This part covers the upper vessel of a coffee pot, stays shut without a catch while the pot is tipped to 90° toward its spout, and stays open once swung past upright. Taking the vessel's rim as datum, the rim is ten-sided, 89.6 mm across corners with a 2 mm wall; a 2 mm pin lies in its plane 51 mm from the centre, beyond one of the corners, through a lug 10.4 mm wide and 5.2 mm high, and a handle begins 4 mm beyond the pin with its top at 5.1 mm. Opposite the lug a spout, 20 mm wide at 42 mm from the centre, narrows to a lip at 61 mm, and a fingertip knob with a foot 9.6 mm across is held at the middle by an M3 × 8 screw from below; it meets steam and coffee, and 100,000 are made a year.

To stay shut while pouring, the lid needs its weight above the pin. It is a low ten-sided pyramid that stands almost wholly above the rim, so even at 90° of tilt gravity presses it closed.

Two ears straddle the lug with 0.45 mm of play on each side. They are drilled in line to 2.3 mm, free on the 2 mm pin. The fork that carries them meets the handle's top at 107°, past upright, and the lid rests there.

The shell is about 2 mm thick and has no undercut, so it is pressure die cast in EN AC-44300, an alloy fit for food, and polished. A raised tab covers the root of the spout and is notched back at its middle to 51.5 mm from the centre, which leaves some 9 mm of the spout open for pouring.

The peak is cut flat at 10.1 mm for the knob. The metal there is 2.6 mm thick, so 5.4 mm of the screw reaches into the knob.

CAD program (CadQuery, mm):

```python
"""Lid."""

from math import radians, tan
import cadquery as cq

SIDES, DRAFT = 10, 2
CORNER_R = 0.6
BREAK = 0.2
SPOUT_X = 42
SPOUT_HALF = 10
SPOUT_TAPER = 16
THROAT_X = 54
PIN_X = 51
PIN_L = 18
PIN_FREE_D = 2.3  # the pin grips in the lug and is free in the ears
LUG_W = 10.4
LUG_POINT = 1.2
EAR_R, FORK_W, FORK_POINT_X, FORK_UP, FORK_SWEEP, FORK_LEAN = 4.5, 17, 33.5, 5.3, 39, 15
SLOT_X = 42.4
SLOT_LEAN = 14
SLOT_DRAFT = 3
SLOT_PLAY = 0.45
LID_R, LID_EDGE, LID_RISE, KNOB_SEAT_Z = 45, 1.5, 9.7, 10.1
TAB_POINT_X, TAB_POINT_H, TAB_TIP_H, TAB_LEAN, NOTCH_X, NOTCH_R = 32.5, 4.8, 1.3, 10, 51.5, 6
LID_WALL, LID_LAND, BOSS_T, SCREW_HOLE_D = 1.8, 3, 2.6, 3.4


def slope(angle):
    return tan(radians(angle))


def both_sides(half):
    """A plan that is symmetric about x, from its +y half."""
    return half + [(x, -y) for x, y in reversed(half) if y]


def loft_plans(plans):
    """A ruled solid through (z, half plan) sections."""
    wires = [
        cq.Wire.makePolygon([cq.Vector(x, y, z) for x, y in both_sides(half)], close=True)
        for z, half in plans
    ]
    return cq.Workplane(obj=cq.Solid.makeLoft(wires, True))


def pin_cylinder(radius):
    """A cylinder along the pin's axis, longer than the fork is wide."""
    return cq.Workplane("XZ", origin=(PIN_X, PIN_L, 0)).circle(radius).extrude(2 * PIN_L)


def lid_hollows():
    """The slot between the ears, the underside and the screw's hole."""
    inner_h, boss_z = LID_EDGE + LID_RISE - LID_WALL, KNOB_SEAT_Z - BOSS_T
    plans = []
    for z in (-EAR_R - 1, FORK_UP + 1):
        x, y = SLOT_X + z * slope(SLOT_LEAN), LUG_W / 2 + SLOT_PLAY - z * slope(SLOT_DRAFT)
        plans.append((z, [(x, 0), (x + LUG_POINT * y / (LUG_W / 2), y), (PIN_X + 3 * EAR_R - z, y)]))
    slot = loft_plans(plans)
    underside = (
        cq.Workplane("XY")
        .polygon(SIDES, 2 * (LID_R - LID_LAND))
        .workplane(offset=boss_z)
        .polygon(SIDES, 2 * (LID_R - LID_LAND) * (1 - boss_z / inner_h))
        .loft(ruled=True)
    )
    screw_hole = cq.Solid.makeCone(
        SCREW_HOLE_D / 2 + BOSS_T * slope(2 * DRAFT), SCREW_HOLE_D / 2, BOSS_T, cq.Vector(0, 0, boss_z)
    )
    return underside.union(cq.Workplane(obj=screw_hole)).union(slot)


def fork_plan(width):
    """The fork's pointed plan, drafted both ways from the rim."""
    plans = []
    for z in (-EAR_R - 1, 0, FORK_UP + 1):
        x, y = FORK_POINT_X + abs(z) * slope(FORK_LEAN), width / 2 - abs(z) * slope(DRAFT)
        plans.append((z, [(x, 0), (x + y * slope(FORK_SWEEP), y), (PIN_X + 2 * EAR_R, y)]))
    return loft_plans(plans)


def lid_blank():
    """The lid before its ears are drilled."""
    profile = (
        cq.Sketch()
        .polygon([
            (FORK_POINT_X, 0),
            (PIN_X, 0),
            (PIN_X, EAR_R - BREAK),
            (SLOT_X, FORK_UP),
            (FORK_POINT_X, FORK_UP),
            (FORK_POINT_X, 0),
        ])
        .vertices(cq.selectors.NearestToPointSelector((SLOT_X, FORK_UP, 0)))
        .fillet(3 * EAR_R)
    )
    fork = (
        cq.Workplane("XZ", origin=(0, PIN_L, 0))
        .placeSketch(profile)
        .extrude(2 * PIN_L)
        .intersect(fork_plan(FORK_W))
    )
    fork = (
        fork.edges()
        .filter(lambda e: e.Center().z > 1 and e.Center().x < PIN_X - 1 and abs(e.tangentAt(0.5).y) < 0.99)
        .fillet(CORNER_R)
    )

    ears = pin_cylinder(EAR_R).intersect(fork_plan(PIN_L))

    tip_half = SPOUT_HALF - (THROAT_X - SPOUT_X) * slope(SPOUT_TAPER)
    above_tab = (
        cq.Workplane("XZ", origin=(0, SPOUT_HALF, 0))
        .polyline([
            (-THROAT_X, TAB_TIP_H),
            (-TAB_POINT_X, TAB_POINT_H),
            (-TAB_POINT_X, 2 * TAB_POINT_H),
            (-THROAT_X, 2 * TAB_POINT_H),
        ])
        .close()
        .extrude(2 * SPOUT_HALF)
    )
    notch = cq.Solid.makeCone(
        NOTCH_R, NOTCH_R + TAB_POINT_H * slope(DRAFT), TAB_POINT_H, cq.Vector(-NOTCH_X - NOTCH_R, 0, 0)
    )
    tab = (
        cq.Workplane("XY")
        .polyline(both_sides([(-TAB_POINT_X, 0), (-SPOUT_X, SPOUT_HALF), (-THROAT_X, tip_half)]))
        .close()
        .extrude(TAB_POINT_H, taper=TAB_LEAN)
        .cut(above_tab)
        .edges()
        .filter(lambda e: e.Center().z > 1 and e.Center().x > 1 - THROAT_X)
        .fillet(CORNER_R)
        .cut(cq.Workplane(obj=notch))
    )

    return (
        cq.Workplane("XY")
        .polygon(SIDES, 2 * LID_R)
        .workplane(offset=LID_EDGE)
        .polygon(SIDES, 2 * (LID_R - LID_EDGE * slope(DRAFT)))
        .workplane(offset=KNOB_SEAT_Z - LID_EDGE)
        .polygon(SIDES, 2 * LID_R * (1 - (KNOB_SEAT_Z - LID_EDGE) / LID_RISE))
        .loft(ruled=True)
        .edges()
        .filter(lambda e: abs(e.Center().z - LID_EDGE) < 0.01)
        .fillet(CORNER_R)
        .union(fork)
        .union(ears)
        .union(tab)
        .cut(lid_hollows())
    )


result = lid_blank().cut(pin_cylinder(PIN_FREE_D / 2))
```
